The rear wing of a small aircraft is an extruded plastic skin, open at its outer end. It needs an end piece on the left and on the right, 400 a year in all.

- Section: symmetrical, 80 mm chord, 9.8 mm thick. Stations are given from mid-chord, positive forward.
- The skin has 0.8 mm walls and hollows from 37.5 to 1 mm and from 0 to -11 mm. Saddles for tubes cross the front hollow at 25 and 9 mm.
- Behind -14.5 mm a control surface moves, 1.5 mm inboard of the end piece.
- The wing may grow by 35 mm at most.
- Bonded, flush with the skin, and painted.
- In a rolled landing this is the first thing to touch the grass.
- Every gram here lies far behind the balance point.

The section is symmetrical, so one shape turned over serves both sides. Sintered PA12 suits its double curvature and thin tongues without a mould, and it is tough enough to brush the ground.

The trailing edge runs straight on while the leading edge rounds back to meet it. Over 30 mm the chord shrinks from 80 to about 24 mm, which leaves no forward corner to catch in grass.

Two tongues, 8 mm long, enter the skin with 0.15 mm for adhesive. One fills the nose of the front hollow, from 37.5 to 30 mm, ahead of the first saddle. The other, a thin-walled box, fits the rear hollow.

To save mass the piece is hollow to half its length, with walls of about 1.7 mm at the joint. Both cavities open toward the skin, so loose powder comes out before bonding.

The part in FreeCAD (millimetres):

```python
"""Rear tip."""

import math

import FreeCAD as App
import Part
from FreeCAD import Vector

BOND = 0.15
FOIL_T, FOIL_EDGE, FRONT_WALL, REAR_WALL = 9.6, 0.8, 1, 0.8
FRONT_CHORD = 85
REAR_CHORD = 80
REAR_TIP = 30
REAR_CELLS = ((37.5, 1), (0, -11))
TONGUE = 8
SPAR_XS = (25, 9)
CELL_R = 0.5


def foil_point(u, side, chord, thick, camber):
    """The upper (side 1) or lower surface of a NACA four-digit section, at the share u of its chord."""
    half = 5 * thick * (0.2969 * math.sqrt(u) - 0.126 * u - 0.3516 * u**2 + 0.2843 * u**3 - 0.1036 * u**4) + FOIL_EDGE / 2 * u
    middle = camber * chord * (0.09 - ((u - 0.4) / (0.4 if u < 0.4 else 0.6)) ** 2)
    return chord * (0.5 - u), middle + side * half


def foil(chord, thick=FOIL_T, camber=0.0):
    """The outline of a wing section, in the XZ plane."""
    shares = [(k / 16) ** 2 for k in range(17)]
    upper, lower = ([foil_point(u, side, chord, thick, camber) for u in shares] for side in (1, -1))
    points = [Vector(x, 0, z) for x, z in upper[::-1] + lower[1:]]
    curve = Part.BSplineCurve()
    curve.interpolate(Points=points, Parameters=[float(k) for k in range(33)])
    return Part.Wire([curve.toShape(), Part.LineSegment(points[-1], points[0]).toShape()])


def corner(edge, side, wall_x, inward):
    """The rounding between a cell's upper or lower edge and its upright wall at wall_x.

    Returns the parameter where it meets the edge, the point where it meets the wall, and the arc.
    """
    low, high = edge.FirstParameter, edge.LastParameter
    for _ in range(60):
        u = (low + high) / 2
        point, tangent = edge.valueAt(u), edge.tangentAt(u)
        centre = point + Vector(-tangent.z, 0, tangent.x) * (side * CELL_R)
        if centre.x > wall_x + inward * CELL_R:
            low = u
        else:
            high = u
    on_wall = Vector(wall_x, 0, centre.z)
    middle = (on_wall - centre) + (point - centre)
    middle.normalize()
    return u, on_wall, Part.Arc(on_wall, centre + middle * CELL_R, edge.valueAt(u)).toShape()


def cell(ends, chord, camber, play=0.0):
    """A hollow of a wing section between two places along its chord, or a form that lies evenly inside it."""
    wall = play + (FRONT_WALL if chord == FRONT_CHORD else REAR_WALL)
    front, back = ends[0] - play, ends[1] + play
    edges, fronts, backs = [], [], []
    for side in (1, -1):
        points = []
        for k in range(9):
            x = front + (back - front) * (k / 8) ** 1.5
            z, z_next = (foil_point(0.5 - v / chord, side, chord, FOIL_T, camber)[1] for v in (x, x - 0.1))
            points.append(Vector(x, 0, z - side * wall * math.hypot(1, 10 * (z_next - z))))
        curve = Part.BSplineCurve()
        curve.interpolate(points)
        edge = curve.toShape()
        u_front, front_point, front_arc = corner(edge, side, front, -1)
        u_back, back_point, back_arc = corner(edge, side, back, 1)
        edges += [front_arc, curve.toShape(u_front, u_back), back_arc]
        fronts.append(front_point)
        backs.append(back_point)
    edges.append(Part.LineSegment(*fronts).toShape())
    edges.append(Part.LineSegment(*backs).toShape())
    return Part.Face(Part.Wire(Part.sortEdges(edges)[0]))


def rounded_tip(chord, thick, camber, length):
    """A tip whose trailing edge runs straight on while the leading edge rounds off to meet it."""
    sections = []
    for angle in range(0, 81, 16):
        share = 0.15 + 0.85 * math.cos(math.radians(angle))
        y = length * math.sin(math.radians(angle)) / math.sin(math.radians(80))
        place = Vector((share - 1) * chord / 2, y, -0.91 * camber * chord * (1 - share))
        sections.append(foil(share * chord, share * thick, camber).translated(place))
    return Part.makeLoft(sections, True, False, False, 8)


def tongues(chord, camber, cells):
    """The sections of the tip's two tongues, which are bonded into the skin."""
    return [
        cell((cells[0][0], SPAR_XS[0] + 5), chord, camber, BOND),
        cell(cells[1], chord, camber, BOND),
    ]


tip = rounded_tip(REAR_CHORD, FOIL_T, 0, REAR_TIP)
tip = tip.multiFuse([face.extrude(Vector(0, -TONGUE, 0)) for face in tongues(REAR_CHORD, 0, REAR_CELLS)])
tip = tip.removeSplitter()

# hollow
for face in (
    cell((20, REAR_CELLS[0][1]), REAR_CHORD, 0, 0.9),
    cell(REAR_CELLS[1], REAR_CHORD, 0, BOND + 0.8),
):
    hollow = face.translated(Vector(0, -TONGUE, 0)).extrude(Vector(0, TONGUE + REAR_TIP / 2, 0))
    tip = tip.cut(hollow)

result = tip
Part.show(result)
```
